Design the propeller for the two anticlockwise rotors (seen from above) of a small ducted drone. At 1 mN m it must lift at least 18 g; the motor can turn at up to 31,000 rpm at that torque, and gives 3 mN m for short peaks. Heights are from the motor's front face. The plain shaft is 1.0 mm across and ends at 5.0 mm. Three keepers reach in to 3.3 mm from the axis, with their tops at 0.7 mm. The duct's inner radius is 21 mm up to -0.8 mm and flares to 22.3 mm at 4.7 mm. From 16 mm radius outward, part of the body overhangs at 5.7 mm. Blades strike walls and fingers, and owners replace them without special tools. We use 200,000 a year.

Blades that hit things should bend, so this is a PP moulding with three blades and a radius of 20 mm. That leaves about 1.5 mm to the duct at the blades' height. From 11 mm radius outward the pitch is 32 to 38 mm. I estimate 21 g at 1 mN m and 26,000 rpm, still to be tested. The blades thin from 1 mm at the root to 0.7 mm, with round edges that fill and don't cut.

The hub is 5.6 mm across and starts level with the keepers' tops, 0.5 mm inside their inner ends. Its bore is blind and seats on the shaft's end, which sets the height. The last 2 mm are 0.97 mm across and grip the shaft; the rest only guides. At an estimated 30 N of pull-off force, the grip holds 30 x 0.5 = 15 mN m, five times the motor's peak. A cup in the hub's top keeps the plastic from getting thick there.

The model, in build123d:

```python
"""Propeller CCW."""

import functools
import math
from build123d import *

DRAFT = 1
MOTOR_L = 20
MOTOR_LOW = 3.3
SHAFT_D = 1
SHAFT_OUT = 5
HUB_D, HUB_LOW, HUB_TOP, HUB_WAIST, HUB_CUP_D = 5.6, 24, 31.5, 3.8, 3.9
HUB_BORE, HUB_GRIP, HUB_FLOOR = SHAFT_D - 0.03, 2, 0.7  # press fit from a ground core pin, held to 0.01: 30 N on and off; the floor seats on the shaft's end
BLADE_CAMBER = 0.06
BLADE_T = 0.7
BLADE = [(2.1, 1.2, 6.3, -1.2, 1.4, 1), (4, 3.2, 6, -3, 1.2, 0.9), (7, 4.2, 5.4, -3.8, 1.2, 0.8), (11, 3.8, 4.5, -3.3, 1.2, BLADE_T), (15, 3.1, 3.6, -2.6, 1.5, BLADE_T), (19.9, 2.1, 2.9, -1.9, 1.7, BLADE_T)]


def lean(height, angle=DRAFT):
    return height * math.tan(math.radians(angle))


def cone(x, y, z0, z1, d0, d1):
    """An upright pin, boss or hole from diameter d0 at z0 to d1 at z1."""
    foot = Plane((x, y, z0))
    return Solid.make_cylinder(d0 / 2, z1 - z0, foot) if d0 == d1 else Solid.make_cone(d0 / 2, d1 / 2, z1 - z0, foot)


def turned(*profile):
    """A part of revolution from its half section, given as (radius, height)."""
    with BuildPart() as part:
        with BuildSketch(Plane.XZ):
            Polygon(*profile, align=None)
        revolve()
    return part.part


def blade_line(row, side=0):
    """Three points of a blade section, from the trailing to the leading edge's round: its upper face (side 1), lower face (-1) or camber line (0)."""
    r, lead_y, lead_z, trail_y, trail_z, thick = row
    wide, rise, points = lead_y - trail_y, lead_z - trail_z, []
    end = thick / 2 / math.hypot(wide, rise)
    for u in (end, 0.5, 1 - end):
        normal = Vector(0, -rise / wide - 4 * BLADE_CAMBER * (1 - 2 * u), 1).normalized()
        points.append(Vector(r, trail_y + wide * u, trail_z + rise * u + 4 * BLADE_CAMBER * wide * u * (1 - u)) + normal * (side * thick / 2))
    return points


def blade_section(row):
    upper, lower = blade_line(row, 1), blade_line(row, -1)
    edge = lambda a, b: Edge.make_three_point_arc(a, (a + b + (a - b).cross(Vector(1, 0, 0))) / 2, b)
    return Wire([Edge.make_spline(upper), edge(upper[-1], lower[-1]), Edge.make_spline(lower[::-1]), edge(lower[0], upper[0])])


@functools.cache
def make_propeller_ccw():
    """Three-blade 40 mm propeller that turns anticlockwise, seen from above.

    z = 0 is the hub's underside, 0.7 mm above the motor's front face. MOTOR_LOW, HUB_LOW and HUB_TOP are heights above the ground that the drone stands on.
    """
    height, shaft_end = HUB_TOP - HUB_LOW, MOTOR_LOW + MOTOR_L + SHAFT_OUT - HUB_LOW
    with BuildPart() as propeller:
        add([cone(0, 0, 0, HUB_WAIST, HUB_D - 2 * lean(HUB_WAIST, 0.6), HUB_D), cone(0, 0, HUB_WAIST, height, HUB_D, HUB_D - 2 * lean(height - HUB_WAIST, 0.6))])
        with PolarLocations(0, 3):
            add(Solid.make_loft([blade_section(row) for row in BLADE]))
        add(cone(0, 0, shaft_end + HUB_FLOOR, height, HUB_CUP_D - 0.2, HUB_CUP_D), mode=Mode.SUBTRACT)
        guide, grip = SHAFT_D / 2 + 0.01, HUB_BORE / 2  # blind bore: lead-in, guide and press fit
        add(turned((0, 0), (guide + 0.3, 0), (guide, 0.3), (guide, shaft_end - HUB_GRIP - 0.2), (grip, shaft_end - HUB_GRIP), (grip, shaft_end), (0, shaft_end)), mode=Mode.SUBTRACT)
    return propeller.part


result = make_propeller_ccw()
```
